- The lid of a small air gallery on a glove's wrist. It must stay tight for the life of the product.
- Datum: the gallery's rim, a flat face 1.14 mm wide.
- The rim's outer edge follows a plan of 58 × 29 mm with a rear bay 7 mm deep, 33 mm wide at the mouth and 17 at its floor, taken in by 1.96 mm all round. The gallery is clear polycarbonate.
- Below the rim the gallery is open for 4.6 mm. Air passages 1.8 mm across enter it with their centres 2.3 mm below the rim.
- Above the rim the housing's ceiling lies 1.35 mm away. The housing's side wall stands 0.4 mm outside the rim's outer edge.
- Air at 1.1 bar in the proof test, and down to 0.55 bar of vacuum.
- Make 20,000 a year.

Tight for life in so little height rules out screws and a gasket, so the lid is welded to the rim. That asks for the gallery's own material, polycarbonate, injection moulded in a simple two-plate mould parted at the welding face.

A flat welding face would melt unevenly and couldn't be relied on to weld tight. So an unbroken ridge, the energy director of an ultrasonic weld, runs all round that face. It is 0.4 mm high, 0.46 mm wide at its root and 0.02 mm at its tip (58° between the flanks). Its middle lies 0.55 mm in from the lid's outer edge, which is within 0.02 mm of the middle of the rim. The ridge melts first, and its section of 0.096 mm² spreads over the 1.1 mm on which lid and rim meet, as a film of about 0.09 mm. The part is drawn as moulded, with the ridge whole.

Above the rim the plate is 1.2 mm thick, which with the film of the weld leaves 0.06 mm below the housing's ceiling. Inside the rim it steps down by another 0.6 mm. This step centres the lid with 0.1 mm of play while it is welded, and it stiffens the middle of the plate. It already reaches 0.2 mm into the gallery when the lid still stands on its ridge. At the rim's inner edge the plate is still 1.2 mm thick; over the longest span, 22.8 mm beside the bay, 0.11 × 22.8² / (2 × 1.2²) gives at most 20 MPa there, about a third of polycarbonate's strength. With the film of the weld, the step ends 0.9 mm above the air passages, so it doesn't throttle them.

The outline stays 0.04 mm inside the rim's. A lid shifted by its 0.1 mm of play stands out by 0.06 mm at most, so it doesn't touch the housing's side wall, 0.4 mm away. The upper edge is rounded by 0.4 mm.

The part in CadQuery (millimetres):

```python
"""Distributor lid, which closes the gallery. Z = 0 is the plane of the air passages' centres, so the rim lies at z = 2.3; x runs from the front edge of the housing (the manifold) toward its bay."""

import math
import cadquery as cq

MANIFOLD_W, MANIFOLD_L, MANIFOLD_T, MANIFOLD_WALL = 58, 29, 10, 1.5
BAY_L, BAY_W, BAY_MOUTH = 22, 17, 33
GALLERY_INSET = 1.9
GALLERY_WALL = 1.2
SPIGOT_H = 0.6
RIDGE_H, RIDGE_W, RIDGE_TIP, RIDGE_IN = 0.4, 0.46, 0.02, 0.55  # height, width at root and tip, and distance of its middle from the lid's edge; no mould fills a true edge
GALLERY_H = MANIFOLD_T / 2 - MANIFOLD_WALL


def slope(length, angle):
    return length * math.tan(math.radians(angle))


def manifold_outline(inset, z):
    half = [(0, MANIFOLD_W / 2), (MANIFOLD_L, MANIFOLD_W / 2), (MANIFOLD_L, BAY_MOUTH / 2), (BAY_L, BAY_W / 2)]
    points = [(x, -y, z) for x, y in half] + [(x, y, z) for x, y in half[::-1]]
    outline = cq.Wire.makePolygon(points, close=True).offset2D(-inset, "intersection")[0]
    return outline.fillet2D(max(3.5 - inset, 0.8), outline.Vertices())


def loft(*outlines):
    return cq.Workplane(obj=cq.Solid.makeLoft(list(outlines), True))


def manifold_block(inset, z0, z1, radius=0):
    """The manifold's outline from z0 to z1, narrowing by the draft, with its far edge rounded."""
    block = loft(manifold_outline(inset, z0), manifold_outline(inset + slope(abs(z1 - z0), 1.5), z1))
    if radius:
        block = block.faces(">Z" if z1 > z0 else "<Z").edges().fillet(radius)
    return block


def welding_ridge(inset, z):
    """The energy director, an unbroken ridge below the welding face at z, as moulded; it melts into the weld."""
    outer, inner = [
        loft(manifold_outline(inset + side * RIDGE_W / 2, z), manifold_outline(inset + side * RIDGE_TIP / 2, z - RIDGE_H))
        for side in (-1, 1)  # its outer flank, then its inner one
    ]
    return outer.cut(inner)


rim = GALLERY_H - GALLERY_WALL
result = (
    manifold_block(GALLERY_INSET + 0.1, rim, GALLERY_H, 0.4)
    .union(manifold_block(GALLERY_INSET + GALLERY_WALL + 0.1, rim, rim - SPIGOT_H))
    .union(welding_ridge(GALLERY_INSET + 0.1 + RIDGE_IN, rim))
)
```
